This hollow sleeve carries a dividing head's hole plate in the gear cover and links it to a gear inside. Datum: the cover hub's outer face; outward is positive.

- Cover: bore 30 mm from −19.9 to 0, both faces usable for thrust. An oiler feeds it at −8.
- Gear: bore 25 mm, −34 to −20, with a 5 × 5 × 12 mm key and a 1.2 mm circlip behind.
- Plate: bore 24 mm, +7 to +17, held by three M5 screws on a 38 mm circle.
- Marker arms and spring on a 24 mm seat up to +30, then a ring nut M22 × 1 up to +36.
- Crank shaft: 14.96 mm, turning inside the sleeve. It has a shoulder at −37.3, and the crank's hub begins at +37.

Torque is about 3 Nm at hand speed. The ring nut must pass the crank's key. Annual quantity: 600.

Everything here is coaxial, so the sleeve is turned and its 15 mm bore reamed. Ductile iron runs well in the cover and on the steel shaft, and is tougher than grey iron where the walls are thin.

The journal is 29.96 mm in diameter. A 50 mm flange, 7 mm thick, rests on the hub, carries the plate and has the three M5 holes. With the gear on the other side of the hub, this leaves 0.2 mm of end play: 0.1 mm at the hub and 0.1 mm for the circlip in its 1.3 mm groove.

A groove at the oiler and a 3 mm cross hole pass oil to the crank shaft. The keyseat is 3 mm deep and leaves 2 mm of iron over the bore. That is thin, but 3 Nm puts only 240 N on the key.

The spigot is 23.96 mm for plate and arms, then M22 × 1. The sleeve runs from −37 to +36, short of the shaft's shoulder and the crank's hub.

The part in build123d (millimetres):

```python
"""Plate sleeve. The cover hub's outer face is at z = 152; +z points outward."""

from dataclasses import dataclass
from math import cos, radians, sin
from build123d import *

RUN = 0.04
SLIP = 0.02
END_PLAY = 0.1
EDGE = 0.5
KEY_W = 5
KEY_SUNK = 3
SHORT_KEY = 12
CLIPS = {16: (15.2, 1, 1.1), 25: (23.9, 1.2, 1.3)}  # DIN 471: groove, thickness, slot
OIL_WAY = 3
HELICAL_W = 14
HELICAL_BORE = 25
INPUT_Z = 125
HUB_Z = INPUT_Z + HELICAL_W / 2 + END_PLAY
HUB_TOP = 152
HUB_BORE = 30
HUB_OILER_Z = 144
PLATE_Z = 159
SPIGOT_D = 24
PLATE_SCREW_R = 19
COLLAR_Z = 182
COLLAR_TOP = 188
SHAFT_D = 15
COLLAR_M = 22  # it passes over the crank's key
CUT = Mode.SUBTRACT
ALONG_X = Rot(0, 90, 0)


def polar(r, angle):
    return r * cos(radians(angle)), r * sin(radians(angle))


def circle_of(r, count, start=0):
    return [polar(r, start + 360 * k / count) for k in range(count)]


def steps(start, *lands, edge=EDGE, bore=False):
    """A turned line of (diameter, z). A land is (d, end) or, tapered, (d, d at its end, end); outer corners are chamfered."""
    way, line = (-1 if bore else 1), []
    for k, (*d, end) in enumerate(lands):
        a, b = d[0], d[-1]
        rise = way * (a - lands[k - 1][-2]) if k else 99
        fall = way * (b - lands[k + 1][0]) if k + 1 < len(lands) else 99
        c0, c1, slope = min(edge, rise / 4), min(edge, fall / 4), (b - a) / (end - start)
        line += [(a - 2 * way * c0, start), (a + slope * c0, start + c0)] if c0 > 0.1 else [(a, start)] * (abs(rise) > 1e-6)
        line += [(b - slope * c1, end - c1), (b - 2 * way * c1, end)] if c1 > 0.1 else [(b, end)]
        start = end
    return line


def bore(start, *lands, edge=EDGE):
    return steps(start, *lands, edge=edge, bore=True)


def half(line, blends=()):
    """The half section through points (diameter, z); blends are (number of the point, radius)."""
    with BuildSketch(Plane.XZ) as section:
        with BuildLine():
            Polyline([(d / 2, z) for d, z in line], close=True)
        make_face()
        for k, radius in blends:
            fillet(section.vertices().sort_by_distance((line[k][0] / 2, line[k][1], 0))[0], radius)
    return section.sketch


@dataclass
class Turned:
    """A round blank. Grooves are (d, from, to); outside threads are (d, pitch, from, to)."""
    outside: list
    inside: list = ()
    grooves: list = ()
    threads: list = ()

    def section(self):
        inside = self.inside or [(0, self.outside[0][1]), (0, self.outside[-1][1])]
        face = half(self.outside + inside[::-1])
        for d, a, b in self.grooves:
            face -= half([(d, a), (d + 12, a), (d + 12, b), (d, b)])
        return face


def rod(d, start, end, at=Location()):
    return at * Pos(0, 0, start) * Solid.make_cylinder(d / 2, end - start)


def key_place(d, z, sunk=KEY_SUNK):
    return Pos(d / 2 - sunk, 0, z) * ALONG_X


def keyseat(d, z, length=SHORT_KEY, width=KEY_W, sunk=KEY_SUNK):
    with BuildPart() as seat:
        with BuildSketch(key_place(d, z, sunk)):
            SlotOverall(length, width)
        extrude(amount=sunk)
    return seat.part


def clip_groove(d, z, way=1):
    return (CLIPS[d][0], *sorted((z, z + way * CLIPS[d][2])))


GEAR_FOOT = INPUT_Z - HELICAL_W / 2
PLATE_SLEEVE = Turned(
    steps(GEAR_FOOT - 3, (HELICAL_BORE - SLIP, HUB_Z - END_PLAY), (HUB_BORE - RUN, HUB_TOP), (50, PLATE_Z), (SPIGOT_D - RUN, COLLAR_Z), (COLLAR_M, COLLAR_TOP)),
    bore(GEAR_FOOT - 3, (SHAFT_D, COLLAR_TOP)),
    [clip_groove(HELICAL_BORE, GEAR_FOOT, -1), (HUB_BORE - 2, HUB_OILER_Z - 2, HUB_OILER_Z + 2), (COLLAR_M - 1.5, COLLAR_Z, COLLAR_Z + 1.6)],
    [(COLLAR_M, 1, COLLAR_Z + 1.6, COLLAR_TOP)])

with BuildPart() as sleeve:
    revolve(PLATE_SLEEVE.section())
    add([keyseat(HELICAL_BORE, INPUT_Z), rod(OIL_WAY, 0, HUB_BORE, Pos(0, 0, HUB_OILER_Z) * ALONG_X)], mode=CUT)
    add([rod(5, HUB_TOP, PLATE_Z, Pos(*at)) for at in circle_of(PLATE_SCREW_R, 3)], mode=CUT)

result = sleeve.part
```
